Two parallel pinion shafts in a robot's wrist are each driven by a 40-tooth gear of module 1 that lies 40 mm to the side, and one design of gear has to serve both shafts. From the face of the shaft's 6001 bearing (inner ring 17 mm across), the driving gear lies at 5 to 13 mm on one shaft and at 16 to 24 mm on the other; each shaft has a 12.01 mm journal that ends at 29 mm and a 4 × 4 × 8 key centred at 14.5 mm, and a fixed plate with a 23.5 mm hole covers the first 2 mm. The gear carries up to 6.4 N m both ways at up to 960 rpm in oil, its flanks cannot be ground, and 3,000 are needed a year.

The two tooth positions mirror each other about 14.5 mm, so a gear 29 mm long with its teeth at 5 to 13 mm serves both shafts: turned end for end, the teeth lie at 16 to 24 mm. The keyway runs right through and fits either way.

Equal centres of 40 mm at module 1 give 40 teeth. The load is 6.4 / 0.020 = 320 N on an 8 mm face, about 105 MPa at the root.

Both ends have a nose 17 mm across and 2.5 mm long. It bears on the bearing's inner ring alone and passes the fixed plate's hole. The hub between is 22 mm.

A slot 5 mm wide opens each nose over the keyway along its whole 2.5 mm, milled from the bore outward while the steel is soft. The keyway reaches 7.8 mm from the axis and 8.05 mm at its corners, so a closed nose has only 0.7 and 0.45 mm of wall there, and the 0.5 mm chamfer at the end breaks into the corners. Case-hardened, so thin a strip is hard right through, and can crack under the press fit and shed splinters into the oil. The rest of the nose still bears on the inner ring.

I turn, broach, mill and hob it in 16MnCr5 and case-harden it. The teeth are thinned by 0.04 mm, because the centres are fixed and the flanks stay as quenched. The bore is ground to 11.99 mm, a light press fit on the journal.

The model, in FreeCAD:

```python
"""Side gear."""

import math
import FreeCAD as App
import Part
from FreeCAD import Vector

LEAD_IN = 0.5
THINNING = 0.04
BEARING_BORE = 12
MODULE, TEETH = 1, 40
GEAR_LEVEL, GEAR_WIDTH = 5, 8
GEAR_TOP = GEAR_LEVEL + GEAR_WIDTH
SIDE_GEAR_LENGTH = 29
CROSS_KEY = (4, 4, 8, 2.5)
SPUR_TIP = MODULE * (TEETH + 2)
GEAR_NOSE = 2.5
NOSE_SLOT = (9, 5)  # reach from the axis, width: opens each nose over the keyway, where a hardened wall would be too thin


def polar(radius, angle, z=0):
    return Vector(radius * math.cos(math.radians(angle)), radius * math.sin(math.radians(angle)), z)


def flipped(points):
    """The same places on the other side of the X axis."""
    return [Vector(p.x, -p.y, p.z) for p in points]


def turned(profile):
    """A profile of (radius, level) revolved about Z."""
    points = [Vector(r, 0, z) for r, z in profile]
    face = Part.Face(Part.makePolygon(points + points[:1]))
    return face.revolve(Vector(0, 0, 0), Vector(0, 0, 1), 360)


def flank(module, teeth, radii, thicker):
    """(radius, angle from the tooth's middle) along an involute of 20 degrees; it is radial under the base circle."""
    pressure = math.radians(20)
    base = module * teeth / 2 * math.cos(pressure)
    half = (math.pi / 2 + thicker / module) / teeth + math.tan(pressure) - pressure
    rolls = [math.acos(min(1.0, base / r)) for r in radii]
    return [(r, math.degrees(half - math.tan(a) + a)) for r, a in zip(radii, rolls)]


def tooth_gap(module, teeth, root, tip, thicker, z):
    """The outline of one tooth space, on the X axis."""
    low = module * teeth / 2 * math.cos(math.radians(20))
    radii = [root, *(low + (tip - low) * (k / 5) ** 1.5 for k in range(6))]
    side = [polar(r, 180 / teeth - a, z) for r, a in flank(module, teeth, radii, thicker)]
    other = flipped(side)
    edges = [
        Part.LineSegment(other[0], side[0]),
        Part.LineSegment(side[0], side[1]),
        Part.Arc(side[1], side[4], side[6]),
        Part.Arc(side[6], Vector(tip, 0, z), other[6]),
        Part.Arc(other[6], other[4], other[1]),
        Part.LineSegment(other[1], other[0]),
    ]
    return Part.Wire([e.toShape() for e in edges])


# The turned blank, with a lead-in at each outer corner
bore = (BEARING_BORE - 0.01) / 2
nose, hub, tip = 17 / 2, 22 / 2, SPUR_TIP / 2
shoulder = SIDE_GEAR_LENGTH - GEAR_NOSE
blank = turned([
    (bore + LEAD_IN, 0),
    (nose - LEAD_IN, 0), (nose, LEAD_IN),
    (nose, GEAR_NOSE),
    (hub - LEAD_IN, GEAR_NOSE), (hub, GEAR_NOSE + LEAD_IN),
    (hub, GEAR_LEVEL),
    (tip - LEAD_IN, GEAR_LEVEL), (tip, GEAR_LEVEL + LEAD_IN),
    (tip, GEAR_TOP - LEAD_IN), (tip - LEAD_IN, GEAR_TOP),
    (hub, GEAR_TOP),
    (hub, shoulder - LEAD_IN), (hub - LEAD_IN, shoulder),
    (nose, shoulder),
    (nose, SIDE_GEAR_LENGTH - LEAD_IN), (nose - LEAD_IN, SIDE_GEAR_LENGTH),
    (bore + LEAD_IN, SIDE_GEAR_LENGTH), (bore, SIDE_GEAR_LENGTH - LEAD_IN),
    (bore, LEAD_IN),
])
# The seam lies in a tooth space, so that no tooth is split
blank = blank.rotated(Vector(0, 0, 0), Vector(0, 0, 1), 180 / TEETH)

# Keyway and nose slots
keyway_top = BEARING_BORE / 2 - CROSS_KEY[3] + CROSS_KEY[1] + 0.3
keyway = Part.makeBox(keyway_top, CROSS_KEY[0], SIDE_GEAR_LENGTH, Vector(0, -CROSS_KEY[0] / 2, 0))
part = blank.cut(keyway)
for level in (0, shoulder):
    part = part.cut(Part.makeBox(*NOSE_SLOT, GEAR_NOSE, Vector(0, -NOSE_SLOT[1] / 2, level)))

# Spur teeth; one tooth lies on +X
outline = tooth_gap(MODULE, TEETH, MODULE * (TEETH / 2 - 1.25), MODULE * (TEETH / 2 + 1.1), -THINNING, GEAR_LEVEL)
gap = Part.Face(outline).extrude(Vector(0, 0, GEAR_WIDTH))
gaps = [gap.rotated(Vector(0, 0, 0), Vector(0, 0, 1), (k + 0.5) * 360 / TEETH) for k in range(TEETH)]
part = part.cut(gaps)

result = part.removeSplitter()
Part.show(result)
```
